A robot's torso turns on this deck, which closes its base. Heights from the desk, angles from +x, front 270°.
1. Lies in a rebate of radius 47.4, from 39.5 to 42.5; M3 countersunk screws on radius 43 at 0°, 130°, 220°.
2. Centres a turning ring of bore radius 35.3, flange top at 45.5, on a washer reaching radius 39.5.
3. Carries three clips, 22 wide, undersides at 46, M3 screws on radius 30 at 90°, 210°, 330°; each hooks inside radius 25.5. One may be pulled up with 50 N at radius 37.9.
4. Holds a servo from below, shaft on the axis: body 23 x 12, centre 5.5 behind; tabs 32 long, tops at 44.75, holes 28 apart.
5. Leads a loom with a 7.8 x 5 plug up at radius 25.5, 270°, tied at 59.5. That passage stands in an 18.7 wide slot of the turning plate (51.5 to 54), whose ends it stops at 1 N m.
6. Driver access, 6.4 wide, on radius 43 at 25°, 155°, 270°; clear of 8.5 holes at 252° and 288°, height 35.5.
7. 50 a year.

The running face and the spigot decide the process: a flat PETG print gives both cleanly in one piece. The disc is 3 mm thick. The spigot has radius 35, so the ring has 0.3 mm of play, and it ends at 46, so a clip screwed down tight still leaves the flange 0.5 mm.

Inside the spigot three pads take the clips' inserts, and their straight inner edges give the clips something to hook on.

The servo's mount is a raised box with a 6 mm plate for its screws. The seat faces down and prints as a bridge; each screw hole starts as a slot and then a square, so that it bridges too.

The loom's passage is a chimney, 17.5 outside and 14 inside. At 1 N m it takes 39 N about 10 mm above the deck: 390 / 311 mm³ = 1.3 MPa, against 10 MPa across the layers. A necked bar, which rises along the inside of its front wall, takes the cable tie.

The model, in CadQuery:

```python
"""Base deck."""

import math
import cadquery as cq

WALL = 2.4
PLATE = 2.5
LAYER = 0.25
RUN, PUSH, GLUE, LEAD_IN = 0.3, 0.2, 0.1, 0.5  # play a side, and the chamfer that leads in
INSERT_D = 4
INSERT_HOLE = 6.5
M3_CLEAR = 3.4
M3_HEAD = 6.4
M3_SINK = 6.72
SMALL_PILOT = 1.7
BASE_TOP = 42.5
BASE_DECK = 3
REBATE_R = 47.4
BASE_DECK_Z = BASE_TOP - BASE_DECK
LUG_CIRCLE, LUG_ANGLES = 43, (0, 130, 220)  # uneven, so that the deck fits one way
FRONT_HOLE_D, FRONT_HOLE_Z, FRONT_HOLE_ANGLE = 8.5, 35.5, 18
SENSOR_IN = 10
SENSOR_SEAT = 48.5
WASHER_T = 0.5
WAIST_LIFT = 0.5
RING_Z = BASE_TOP + WASHER_T
TORSO_Z = 57
SPIGOT_R, SPIGOT_TOP = 35, RING_Z + PLATE + WAIST_LIFT
CLIP_ANGLES = (90, 210, 330)
CLIP_CIRCLE = 30
CLIP_W = 22
CLIP_ROOT = 25.5
TORSO_CIRCLE, TORSO_ANGLES = 43, (25, 155, 270)  # uneven, so that the torso fits one way
DECK_Z = 51.5
DECK_TOP = DECK_Z + PLATE
CHIMNEY_R, CHIMNEY_BORE, CHIMNEY_D = 25.5, 14, 17.5  # in front of the axis
SLIDER_FLOOR = 1.5
SERVO_L = 23
SERVO_W = 12
SERVO_BELOW = 16
SERVO_OFFSET = 5.5
TAB_SPAN = 32
TAB_T = 2
TAB_PITCH = 28
SERVO_PLAY = 0.25
SERVO_PLATE = 6
HORN_TOP = 15
HORN_T = 1.5
HORN_FLOAT = 0.75
SLIDER_T = SLIDER_FLOOR + HORN_T + 2 * HORN_FLOAT
WAIST_SERVO_Z = DECK_TOP + SLIDER_T - HORN_FLOAT - HORN_TOP
TAB_HOLES = [(0, SERVO_OFFSET + side * TAB_PITCH / 2) for side in (-1, 1)]
TIE_W = 2.5
ANCHOR_W, ANCHOR_T, ANCHOR_NECK, ANCHOR_END = 6, 5, 4.5, 3.5
CHIMNEY_ANCHOR_Y, CHIMNEY_TIE_Z = -CHIMNEY_R - (CHIMNEY_D - ANCHOR_T) / 2 + LEAD_IN, 59.5  # low enough for a circuit board that turns with the torso to pass over the tie's head


def polar(radius, angle):
    return radius * math.cos(math.radians(angle)), radius * math.sin(math.radians(angle))


def level(z):
    return cq.Workplane("XY", origin=(0, 0, z))


def front_hole(side):
    """The seat of a front hole in the base's collar, its normal outward."""
    angle = -90 + side * FRONT_HOLE_ANGLE
    return cq.Plane(origin=(*polar(SENSOR_SEAT, angle), FRONT_HOLE_Z), xDir=(0, 0, 1), normal=(*polar(1, angle), 0))


def turned(profile):
    """A solid of revolution about Z from (radius, height) corners."""
    return cq.Workplane("XZ").polyline(profile).close().revolve(360, (0, 0, 0), (0, 1, 0))


def socket_bore(d, depth):
    """A bore from z = 0 downward, with a lead-in at its mouth."""
    return turned([(0, -depth), (d / 2, -depth), (d / 2, -LEAD_IN), (d / 2 + LEAD_IN, 0), (0, 0)])


def anchor_outline(length):
    """A bar that ends just past y = 0, where it is necked for a cable tie."""
    wide, neck, seat = ANCHOR_W / 2, ANCHOR_NECK / 2, TIE_W / 2 + PUSH
    flank = [(wide, -length), (wide, neck - wide - seat), (neck, -seat), (neck, seat), (wide, seat + wide - neck), (wide, ANCHOR_END)]
    return flank + [(-x, y) for x, y in flank[::-1]]


outer, seat, sink = REBATE_R - PUSH, WAIST_SERVO_Z + TAB_T, M3_SINK / 2 + GLUE

# A disc with the spigot of the waist bearing, and pads for the clips
deck = turned([(0, BASE_DECK_Z), (outer - RUN, BASE_DECK_Z), (outer, BASE_DECK_Z + RUN), (outer, BASE_TOP), (SPIGOT_R, BASE_TOP), (SPIGOT_R, SPIGOT_TOP - LEAD_IN),
               (SPIGOT_R - LEAD_IN, SPIGOT_TOP), (SPIGOT_R - WALL, SPIGOT_TOP), (SPIGOT_R - WALL, BASE_TOP), (0, BASE_TOP)])
pads = (
    level(BASE_TOP)
    .polarArray(CLIP_CIRCLE, CLIP_ANGLES[0], 360, len(CLIP_ANGLES))
    .rect(2 * (CLIP_CIRCLE - CLIP_ROOT), CLIP_W)
    .extrude(SPIGOT_TOP - BASE_TOP)
    .intersect(level(BASE_TOP).circle(SPIGOT_R - 1).extrude(SPIGOT_TOP - BASE_TOP))
)
deck = deck.union(pads)

# The chimney for the loom, with a bar that the loom is tied to
anchor = (
    cq.Workplane("XZ", origin=(0, CHIMNEY_ANCHOR_Y, CHIMNEY_TIE_Z))
    .polyline(anchor_outline(CHIMNEY_TIE_Z - BASE_DECK_Z))
    .close()
    .extrude(ANCHOR_T / 2, both=True)
)
deck = (
    deck.union(level(BASE_TOP).center(0, -CHIMNEY_R).circle(CHIMNEY_D / 2).extrude(TORSO_Z - BASE_TOP))
    .cut(socket_bore(CHIMNEY_BORE, TORSO_Z - BASE_DECK_Z).translate((0, -CHIMNEY_R, TORSO_Z)))
    .cut(socket_bore(CHIMNEY_BORE, BASE_DECK).rotate((0, 0, 0), (1, 0, 0), 180).translate((0, -CHIMNEY_R, BASE_DECK_Z)))
    .union(anchor)
)

# Mount for the SG90 servo, which comes from below with its lead hanging free
mount = (
    level(BASE_TOP)
    .center(0, SERVO_OFFSET)
    .rect(SERVO_W + 2 * (SERVO_PLAY + WALL), TAB_SPAN + 2 * SERVO_PLAY + WALL)
    .extrude(seat + SERVO_PLATE - BASE_TOP)
)
servo_seat = level(seat).center(0, SERVO_OFFSET)
deck = (
    deck.union(mount)
    .cut(servo_seat.rect(SERVO_W + 2 * SERVO_PLAY, TAB_SPAN + 2 * SERVO_PLAY).extrude(-SERVO_BELOW, combine=False))
    .cut(level(seat).center(0, SERVO_OFFSET).rect(SERVO_W + 2 * SERVO_PLAY, SERVO_L + 2 * SERVO_PLAY).extrude(SERVO_PLATE))
)

# Its screw holes begin as a slot and a square, which print as bridges
deck = (
    deck.cut(level(seat).pushPoints(TAB_HOLES).rect(SERVO_W + 2 * SERVO_PLAY, SMALL_PILOT).extrude(LAYER))
    .cut(level(seat).pushPoints(TAB_HOLES).rect(SMALL_PILOT, SMALL_PILOT).extrude(2 * LAYER))
    .cut(level(seat).pushPoints(TAB_HOLES).circle(SMALL_PILOT / 2).extrude(SERVO_PLATE))
)

# Holes for the clips' inserts, and for its own countersunk screws under the ring
deck = (
    deck.copyWorkplane(level(SPIGOT_TOP))
    .pushPoints([polar(CLIP_CIRCLE, a) for a in CLIP_ANGLES])
    .hole(INSERT_D, INSERT_HOLE)
    .copyWorkplane(level(BASE_TOP))
    .pushPoints([polar(LUG_CIRCLE, a) for a in LUG_ANGLES])
    .cskHole(M3_CLEAR, 2 * sink, 90, BASE_DECK)
)

# Notches for the driver that reaches the torso's screws, and room over the front holes
for angle in TORSO_ANGLES:
    notch = level(BASE_DECK_Z).pushPoints([polar(TORSO_CIRCLE + 3, angle)]).slot2D(2 * 3 + M3_HEAD, M3_HEAD, angle)
    deck = deck.cut(notch.extrude(BASE_DECK))
for side in (-1, 1):
    deck = deck.cut(cq.Workplane(front_hole(side)).circle(FRONT_HOLE_D / 2 + LAYER).extrude(SENSOR_IN + 0.5, both=True))

result = deck
```
